A spectrophotometer's bench carries all its optics; 3,000 a year. Positions in mm right, back and up from where the beam turns to the sample:

- Slit tubes, 11.5: (0, 69.5), (56, 69.5).
- Concave mirrors: (0, 157.5), (56, 157.5), turned 12° inward; no stray light between them.
- Grating shaft: (28, 94.6), two 16 mm bearings, z -51 to -29.
- 45° splitter (0, 0); relay lens, 12.7, (0, 33.3); source mirror, 12.7, (56, 50).
- Flash lamp: axis y 50, x 80 to 170, underside z -16.
- Lens barrels, 16, in walls at x 27 and 188; photodiodes at y -20 and x 193.
- Drive frame, z -35: (20, 148), (52, 148), (36, 167). Return spring: (-12, 119). Filter bracket, z -29: (-0.4, 44), (27.6, 44).
- Rubber mounts, z -37: (-9, 137), (-8, 23), (182, 52).
- A flat cover keeps daylight out. It rests on its screw bosses, 1 mm above the walls; 1.5 mm foam, squeezed to 1 mm, fills the gap.
- A 0.1 mm shift at the exit slit is 0.8 nm; 1 nm is allowed.

With 0.1 mm using up most of the allowance, mirrors, slits and grating can't sit on separate parts that creep against each other. They share one die casting in A380, and 3,000 a year pays for its tool.

Cast holes have draft and scatter, so bearing seats, slit bores and lens seats are drilled and reamed in one jig. Both bearings share one reamed hole, 22 mm long. Along the exit beam the holes shrink from 15 to 12.8 to 11.5 mm, so every tool enters from the front.

The floor is 3 mm thick. The walls are 2.5 mm or more at the top and thicken downward with the draft. Cross walls divide the box into rooms joined only by bored openings, and a 2 mm rib stands between the mirrors. Matt black paint takes up much of the rest.

To the right a trough carries the lamp and a 5 mm upright for the sample's photodiode. Its rim, 8 mm above the floor, stiffens this long arm. Bosses under the floor meet the drive frame and the rubber mounts.

The model, in CadQuery:

```python
"""Chassis. The brief's datum, where the beam turns to the sample, lies at (-100, 73, 97) here."""

from math import copysign, cos, radians, sin, tan
import cadquery as cq


def polar(r, angle):
    return r * cos(radians(angle)), r * sin(radians(angle))


def slope(angle):
    return tan(radians(angle))


def rect(x0, x1, y0, y1, r=0):
    return [(x0, y0, r), (x1, y0, r), (x1, y1, r), (x0, y1, r)]


DRAFT = 1
BEAM_Y = 73
BEAM_Z = 97
HALF_ANGLE = 24
EXIT_X = -100
ENTRY_X = -44
MIRROR_Y = 230.5
SOURCE_Y = 123
GRATING_AT = ((EXIT_X + ENTRY_X) / 2, MIRROR_Y - (ENTRY_X - EXIT_X) / 2 / slope(HALF_ANGLE))
TUBE_D = 11.5
MIRROR_T = 4
SPLITTER = (25, 25, 2)
SOURCE_D = 12.7
LENS_D = 12.7
PLATE_T = 6
PLATE_GAP = 5
ADJUSTERS = [polar(7.5, angle) for angle in (90, 210, 330)]
FLOOR_Z, FLOOR_T, MOUNT_Z, CHASSIS_TOP, CHASSIS_RIM, BOX_WALL, ROOM_LEAN = 68, 3, 74, 113, 76, 2.5, 1.25
MOUNT_HOLES = [(-8, 8.5), (8, 8.5)]
RISE = CHASSIS_TOP - BEAM_Z
GABLE = MIRROR_T + PLATE_T + PLATE_GAP + RISE * slope(ROOM_LEAN)


def gable(depth, x0, x1, y, r):
    """Corners of the rear wall, which stands square to each mirror's axis, at a depth behind its face."""
    behind, fall = MIRROR_Y + depth / cos(radians(HALF_ANGLE / 2)), slope(HALF_ANGLE / 2)
    knee = (y - behind) / fall
    return [(x1, behind - (x1 - ENTRY_X) * fall, r), (ENTRY_X - knee, y, 12), (EXIT_X + knee, y, 12), (x0, behind - (EXIT_X - x0) * fall, r)]


BOX = [(-119.5, 53, 4), (-73.5, 53, 4), (-73.5, 104.5, 3), (-22, 104.5, 4), *gable(GABLE + BOX_WALL, -119.5, -22, 251, 4)]
ROOMS = [rect(-117, -78.5, 58, 104, 3), rect(-117, -62.5, 107, 145.5, 3), rect(-60, -24.5, 107, 145.5, 3), [(-117, 148, 3), (-24.5, 148, 3), *gable(GABLE, -117, -24.5, 248.5, 3)]]
BAFFLE = rect(GRATING_AT[0] - 1, GRATING_AT[0] + 1, 203, 246, 0.8)
LOCKS = [(ENTRY_X, 105.75, SOURCE_D), (ENTRY_X, 146.75, TUBE_D - 0.04), (EXIT_X, 146.75, TUBE_D - 0.04)]  # set screws on the source mirror and the slit tubes
RELAY_Y, REFERENCE_X = 106.3, EXIT_X - 0.7  # the splitter's glass shifts the reference beam
BRIDGE = [(-30, 99), (74, 99, 3), (74, 56, 4), (92, 56), (92, 148, 6), (-30, 148)]
TROUGH = [(-35, 102), (77, 102, 5), (77, 59, 2), (89, 59), (89, 145, 3), (-35, 145)]
UPRIGHT = (88, 93, 55, 91)
COVER_SCREWS = [(-120.5, 80), (-120.5, 190), (-72, 246.5), (-21, 215), (-21, 160), (-77, 52)]
COVER_Z = CHASSIS_TOP + 1
COVER_BOSS = 6
ISOLATORS = [(-109, 210), (-108, 96), (82, 125)]
ISOLATOR_Z = 50
ISOLATOR_H = 10
SPIGOT_D = 16
LAMP = (90, 44, 32)
LAMP_NOSE = (16, 10)
LAMP_SCREWS = [(x, SOURCE_Y + y) for x, y in ((-8, -13), (-8, 13), (58, -13), (58, 13))]
GROMMET_Y, GROMMET_Z, GROMMET_W = 114, 109.5, 6
FILTER_R = 15
FILTER_ANGLE = 155
FILTER_Y = 126
FILTER_X = EXIT_X - polar(FILTER_R, FILTER_ANGLE)[0]
FILTER_FEET = [(-14, 9), (14, 9)]
DETECTOR_HOLES = [(-12.5, 0), (12.5, 0)]
BEARING_D = 16
BEARING_Z = 46
FRAME_Z = (12, 62)
FRAME_SCREWS = [(-80, 221), (-48, 221), (-64, 240)]
SPRING_AT = (-112, 192)
SPRING_Z = 50


def outline(workplane, corners, grow=0):
    """A closed outline with rounded corners, listed counterclockwise, moved outward by grow."""
    points = [cq.Vector(c[0], c[1], 0) for c in corners]
    for i, corner in enumerate(corners):
        u = (points[i] - points[i - 1]).normalized()
        v = (points[(i + 1) % len(points)] - points[i]).normalized()
        turn = u.cross(v).z
        tip = points[i] + (u - v) * (grow / turn)
        radius = corner[2] + grow * copysign(1, turn) if corner[2:] and corner[2] else 0
        setback = radius * abs(turn) / (1 + u.dot(v))
        start, end = tip - u * setback, tip + v * setback
        workplane = workplane.lineTo(start.x, start.y) if i else workplane.moveTo(start.x, start.y)
        if radius:
            middle = tip + (v - u) * (radius / abs(turn)) + (u - v).normalized() * radius
            workplane = workplane.threePointArc((middle.x, middle.y), (end.x, end.y))
    return workplane.close()


def drafted(corners, at, z0, z1, lean):
    """A prism from z0 to z1 that has this outline at the height at, and narrows upward by lean."""
    wires = [outline(cq.Workplane("XY", origin=(0, 0, z)), corners, (at - z) * slope(lean)).val() for z in (z0, z1)]
    return cq.Workplane(obj=cq.Solid.makeLoft(wires, True))


def boss(places, d, z_tip, z_root, lean=DRAFT):
    """Round bosses or core pins, d across at the tip, that widen toward the root."""
    length = abs(z_root - z_tip)
    way = cq.Vector(0, 0, 1 if z_root > z_tip else -1)
    return cq.Workplane().newObject([
        cq.Solid.makeCone(d / 2, d / 2 + length * slope(lean), length, cq.Vector(x, y, z_tip), way) for x, y in places])


UNDER = FLOOR_Z - FLOOR_T
SPLITTER_SEAT = cq.Location((EXIT_X, BEAM_Y, MOUNT_Z), (0, 0, 1), 45 - 90) * cq.Location((0, -SPLITTER[2], 0))
MIRRORS = [cq.Plane((x, MIRROR_Y, BEAM_Z), (*polar(1, turn), 0), (*polar(1, 270 + turn), 0)) for x, turn in ((ENTRY_X, -HALF_ANGLE / 2), (EXIT_X, HALF_ANGLE / 2))]
ADJUSTER_SEATS = [(plane.toWorldCoords((x, y, -GABLE - BOX_WALL - (RISE - y + 1.5) * slope(DRAFT))), plane.zDir) for plane in MIRRORS for x, y in ADJUSTERS]
FILTER_SEAT = cq.Location((FILTER_X, FILTER_Y, FLOOR_Z), (0, 0, 1), 180)
DETECTORS = [cq.Plane((REFERENCE_X, BOX[0][1] - RISE * slope(DRAFT), BEAM_Z), (1, 0, 0), (0, *polar(1, 180 - DRAFT))),
             cq.Plane((UPRIGHT[1] + RISE * slope(DRAFT), BEAM_Y, BEAM_Z), (0, 1, 0), (cos(radians(DRAFT)), 0, sin(radians(DRAFT))))]


def spots(place, points):
    return [(place * cq.Location((x, y, 0))).toTuple()[0][:2] for x, y in points]


MOUNT_SCREWS = spots(SPLITTER_SEAT, MOUNT_HOLES)
FILTER_SCREWS = spots(FILTER_SEAT, FILTER_FEET)
DOWN, UP = (0, 0, -1), (0, 0, 1)
CHASSIS_HOLES = [
    ((*GRATING_AT, FLOOR_Z), DOWN, BEARING_D - 0.01, FLOOR_Z - BEARING_Z, "ream"),
    ((*SPRING_AT, SPRING_Z + 6), UP, 3, FLOOR_Z - SPRING_Z - 6, "ream"),
    *[((*p, MOUNT_Z), DOWN, 3, MOUNT_Z - UNDER, "tap") for p in MOUNT_SCREWS],
    *[((*p, FRAME_Z[1]), UP, 3, FLOOR_Z - FRAME_Z[1], "tap") for p in FILTER_SCREWS + FRAME_SCREWS],
    *[((*p, ISOLATOR_Z + ISOLATOR_H), UP, 4, FLOOR_Z - ISOLATOR_Z - ISOLATOR_H, "tap") for p in ISOLATORS],
    *[((*p, UNDER), UP, 3.4, BEAM_Z - LAMP[2] / 2 - UNDER, "drill") for p in LAMP_SCREWS],
    *[((*p, COVER_Z), DOWN, 3, 8, "blind tap") for p in COVER_SCREWS],
    *[((x, y, CHASSIS_TOP), DOWN, 3, RISE - d / 2 + 0.5, "tap") for x, y, d in LOCKS],
    *[(at, way, 3.4, 4, "drill") for at, way in ADJUSTER_SEATS],
    ((REFERENCE_X, BOX[0][1] - 1, BEAM_Z), (0, 1, 0), 15, 8, "drill"),
    ((EXIT_X, BOX[0][1] - 1, BEAM_Z), (0, 1, 0), LENS_D + 0.1, RELAY_Y - BOX[0][1] + 1, "seat"),
    ((EXIT_X, BOX[0][1] - 1, BEAM_Z), (0, 1, 0), TUBE_D, 99, "ream"),
    ((ENTRY_X, BOX[2][1] - 3, BEAM_Z), (0, 1, 0), SOURCE_D + 0.03, 9, "ream"),
    ((ENTRY_X, BOX[2][1] - 3, BEAM_Z), (0, 1, 0), TUBE_D, 50, "ream"),
    ((BOX[1][0] + 1, BEAM_Y, BEAM_Z), (-1, 0, 0), SPIGOT_D, 8, "ream"),
    ((UPRIGHT[1] + 1, BEAM_Y, BEAM_Z), (-1, 0, 0), SPIGOT_D, 8, "ream"),
    ((BOX[3][0] + 1, SOURCE_Y, BEAM_Z), (-1, 0, 0), LAMP_NOSE[0] + 0.5, 5, "drill"),
    *[(plane.toWorldCoords((x, y, 0)), plane.zDir * -1, 3, 6.5, "tap") for plane in DETECTORS for x, y in DETECTOR_HOLES]]


def lead_notch(x0, x1):
    """Open at the top: the filter motor's lead is laid in with its plug on."""
    half, low = GROMMET_W / 2, GROMMET_Z - GROMMET_W / 2
    corners = [(GROMMET_Y - half, low, 2), (GROMMET_Y + half, low, 2), (GROMMET_Y + half + 0.4, CHASSIS_TOP), (GROMMET_Y - half - 0.4, CHASSIS_TOP)]
    return outline(cq.Workplane("YZ", origin=(x0, 0, 0)), corners).extrude(x1 - x0)


def drill_point(d, at, way):
    return cq.Workplane(obj=cq.Solid.makeCone(d / 2, 0, d / 2 / slope(59), cq.Vector(at), cq.Vector(way)))


def room(corners, top, lean):
    return drafted(corners, top, FLOOR_Z, top, -lean).faces("<Z").edges().fillet(1.2)


def chassis_casting():
    part = (
        drafted(BRIDGE, CHASSIS_RIM, UNDER, CHASSIS_RIM, DRAFT)
        .cut(room(TROUGH, CHASSIS_RIM, 2))
        .union(drafted(BOX, CHASSIS_TOP, UNDER, CHASSIS_TOP, DRAFT))
    )
    for corners in ROOMS:
        part = part.cut(room(corners, CHASSIS_TOP, ROOM_LEAN))
    part = (
        part.cut(lead_notch(BOX[0][0] - 1, BOX[0][0] + 4))
        .union(drafted(BAFFLE, CHASSIS_TOP, FLOOR_Z - 1, CHASSIS_TOP - 2, ROOM_LEAN))
    )
    for x, y, _ in LOCKS:
        part = part.union(drafted(rect(x - 3, x + 3, y - 2.75, y + 2.75, 1.5), CHASSIS_TOP, UNDER, CHASSIS_TOP, DRAFT))
    return (
        part.union(drafted(rect(*UPRIGHT, 1), CHASSIS_TOP, UNDER, CHASSIS_TOP, DRAFT))
        .union(boss(COVER_SCREWS, COVER_BOSS, COVER_Z, UNDER, 0.75))
        .union(boss(MOUNT_SCREWS, 6.5, MOUNT_Z, FLOOR_Z, 2))
        .union(boss(LAMP_SCREWS, 6.5, BEAM_Z - LAMP[2] / 2, FLOOR_Z, 2))
        .union(boss(FILTER_SCREWS + FRAME_SCREWS, 7, FRAME_Z[1], UNDER, 3))
        .union(boss(ISOLATORS, 9, ISOLATOR_Z + ISOLATOR_H, UNDER, 3))
        .union(boss([SPRING_AT], 6.5, SPRING_Z + 6, UNDER, 2))
        .union(boss([GRATING_AT], BEARING_D + 6, BEARING_Z, UNDER, 1.5))
        .cut(boss([GRATING_AT], BEARING_D - 1.6, BEARING_Z, FLOOR_Z, 1.5))
    )


def make_chassis():
    holes = cq.Workplane().newObject([
        cq.Solid.makeCylinder(d / 2, depth, cq.Vector(at), cq.Vector(way)) for at, way, d, depth, _ in CHASSIS_HOLES])
    return (
        chassis_casting()
        .cut(holes)
        .cut(drill_point(LENS_D + 0.1, (EXIT_X, RELAY_Y, BEAM_Z), (0, 1, 0)))  # seat of the relay lens
        .cut(cq.Workplane("XY", origin=(0, 0, COVER_Z - 10)).pushPoints(COVER_SCREWS).circle(2.5 / 2).extrude(10))
    )


result = make_chassis()
```
